Swivelling arm of a front caster on a 48 kg robotic mower. Datum: the swivel axis and the ground, z up, in mm.

- Swivel: a ball bearing with an 8 bore at z 137 to 144, and an 8 bush above it whose top is at z 167.
- A suspension spring on the same axis pushes up against the bearing. Its lower washer needs a seat on the arm at z 110.5.
- The arm must rise 6 against the spring, then stop on the frame plate. The plate's flat underside lies at z 185, but ends 7 behind the swivel axis: there the plate bends up, with an outside radius of 7, into a wall whose front face stands on the axis. It must not fall out when the mower is lifted.
- Wheel: 100 diameter, bore 8, 40 across its hub faces, running centrally under the swivel line. It must trail by itself.
- Load 120 N upward at the wheel, plus knocks.
- Wet grass and mud all season.
- 1,600 a year.

Swivel pin, fork and axle can all be one rod, since everything has an 8 mm bore. I bend it from cold-drawn stainless 304, with no welds to rust or crack.

The stem runs down the swivel axis, then the rod bows 60 mm to one side, drops, and returns as the axle. The wheel trails by 49 mm, and the rod passes 8 mm clear of its tread. The axle ends 13 mm beyond the hub, room for a nut. It is drawn plain, but takes an M8 thread 63 mm long from its end, so that a second nut on the hub's inner side keeps the wheel central.

The worst section is the outer corner of the bow. 120 N bends it at 60 mm and twists it at 49 mm: 143 MPa and 58 MPa, together about 175 MPa. Soft 304 would have little left for knocks; cold-drawn rod has.

Two 3 mm cross holes take pins. The one at z 109 carries the spring's washer, and the one at z 168.5 rests on the bush and keeps the arm in. The stem's top misses the plate's flat: only its rim toward the mower's rear meets the bend, at z 185.7. A stem that ended 6 mm under the flat, at z 179, would rise 6.7 mm. So it ends at z 179.7, cut square and only deburred, since a chamfer would let it rise further.

CAD program (CadQuery, mm):

```python
"""Caster arm."""

import cadquery as cq


def bent_rod(corners, d, r):
    """A rod along corners, bent at radius r."""
    path = cq.Wire.makePolygon(corners).fillet(r)
    start = cq.Plane(
        origin=corners[0],
        normal=cq.Vector(*corners[1]) - cq.Vector(*corners[0]),
    )
    return cq.Workplane(start).circle(d / 2).sweep(path)


CASTER_R = 50
TRAIL = 49
ARM_BOW = 60
ARM_Z = 88
ARM_D = 8
ARM_BEND = 12
AXLE_END_Y = 33
STEM_PINS = (109, 168.5)
STEM_TOP = 179.7  # cut square: its rim meets the frame plate's bend 6 higher
ARM_CORNERS = [
    (0, 0, STEM_TOP),
    (0, 0, ARM_Z),
    (0, -ARM_BOW, ARM_Z),
    (TRAIL, -ARM_BOW, CASTER_R),
    (TRAIL, AXLE_END_Y, CASTER_R),
]

pin_holes = (
    cq.Workplane("XZ")
    .pushPoints([(0, z) for z in STEM_PINS])
    .circle(3 / 2)
    .extrude(ARM_D, both=True)
)

arm = bent_rod(ARM_CORNERS, ARM_D, ARM_BEND).cut(pin_holes)

result = arm
```
